We need 1,800 shafts a year for a drone's propeller motor. The shaft holds an aluminium rotor bell true on two bearings and passes the propeller's 230 N of lift to the upper one; drive torque goes straight from bell to propeller. Take the top of the upper bearing as zero. Both bearings have a 15 mm bore. The upper reaches down to −7 mm, a spacer to −19.5, and the lower bearing to −28.5, where an M6 screw with a washer clamps the stack. The bell has a 19 mm H7 bore from 2.5 to 12 mm. A propeller hub sits on the bell with a 22.1 mm recess, 2.5 mm deep, and must be centred by the shaft. The bell may reach 75 °C, in wet air.

The shaft is turned in 420 stainless, which resists the wet and can be hardened under the bearings, then ground.

The 15 mm journal is ground 0.005 mm large for a light press in the inner rings. It stops 0.5 mm inside the lower bearing, so the washer clamps the rings and not the shaft's end. The M6 hole is 18 mm deep.

Above the bearings it steps to 19.06 mm, and that step is the shoulder for the stack. The 0.06 mm of interference is needed because aluminium grows more than steel: 55 K of warming costs about 19 × 13 × 10⁻⁶ × 55 = 0.014 mm of it.

A 22 mm head, 2 mm high, rests on top of the bell. Lift therefore pushes against metal and doesn't rely on the press fit, and the same head centres the hub.

Where the journal meets its shoulder, and the 19.06 mm seat its head, a grinding wheel would leave a radius, which can hold the bearing or the bell off its face: the upper bearing's ring clears only 0.3 mm. Each corner therefore has a relief groove in the ground diameter, 1 mm wide and 0.2 mm deep, its bottom corners rounded to 0.2 mm. The bell keeps 8.5 mm of its 9.5 mm of grip.

The model, in CadQuery:

```python
"""Motor shaft, head up. The top of the upper bearing, the brief's zero, is at z = 73."""

import cadquery as cq

BASE_Z = 43
JOURNAL_D = 15
BEARING_W = 7
LOWER_W = 9
JOURNAL_FIT = 0.005
PRELOAD_SPRING, SHAFT_SHORT = (31, 26, 1.5), 0.5  # the shaft ends inside the lower ring, so its washer clamps the rings
SPACER_LENGTH = 12.5
BEARING_ZS = (BASE_Z + PRELOAD_SPRING[2], BASE_Z + PRELOAD_SPRING[2] + LOWER_W + SPACER_LENGTH)
SHOULDER_Z = BEARING_ZS[1] + BEARING_W
BELL_TOP = 85
SEAT_D, SHAFT_HEAD, SHAFT_HEAD_T, PRESS = 19, 22, 2, 0.06  # H7/x6, so a hot bell still grips its shaft
GROOVE_W, GROOVE_DEPTH = 1, 0.2  # the grinding wheel runs out here, so bearing and bell sit flat on their faces


def relief(radius, face):
    """The outline of a groove in a ground diameter, up to the face that ends it."""
    bottom = radius - GROOVE_DEPTH
    return [(radius, face - GROOVE_W), (bottom, face - GROOVE_W + GROOVE_DEPTH), (bottom, face)]


SHAFT_END, SHAFT_TOP, SHAFT_TAP = BEARING_ZS[0] + SHAFT_SHORT, BELL_TOP + SHAFT_HEAD_T, 14
JOURNAL_R, SEAT_R = (JOURNAL_D + JOURNAL_FIT) / 2, (SEAT_D + PRESS) / 2
SHAFT_OUTSIDE = [
    (JOURNAL_R - 0.5, SHAFT_END), (JOURNAL_R, SHAFT_END + 0.5), *relief(JOURNAL_R, SHOULDER_Z), (SEAT_R - 0.4, SHOULDER_Z), (SEAT_R, SHOULDER_Z + 1),
    *relief(SEAT_R, BELL_TOP), (SHAFT_HEAD / 2, BELL_TOP), (SHAFT_HEAD / 2, SHAFT_TOP - 0.4), (SHAFT_HEAD / 2 - 0.4, SHAFT_TOP),
]

shaft = (
    cq.Workplane("XZ")
    .polyline([(0, SHAFT_END), *SHAFT_OUTSIDE, (0, SHAFT_TOP)])
    .close()
    .revolve(360, (0, 0, 0), (0, 1, 0))
)
for r in (JOURNAL_R, SEAT_R):  # the grooves' bottoms are rounded
    shaft = (
        shaft.edges("%CIRCLE")
        .filter(lambda e: abs(e.radius() - r + GROOVE_DEPTH) < 0.01)
        .fillet(GROOVE_DEPTH)
    )
shaft = shaft.cut(
    cq.Workplane("XY", origin=(0, 0, SHAFT_END)).circle(6 / 2).extrude(SHAFT_TAP + 4)  # M6
)

result = shaft
```
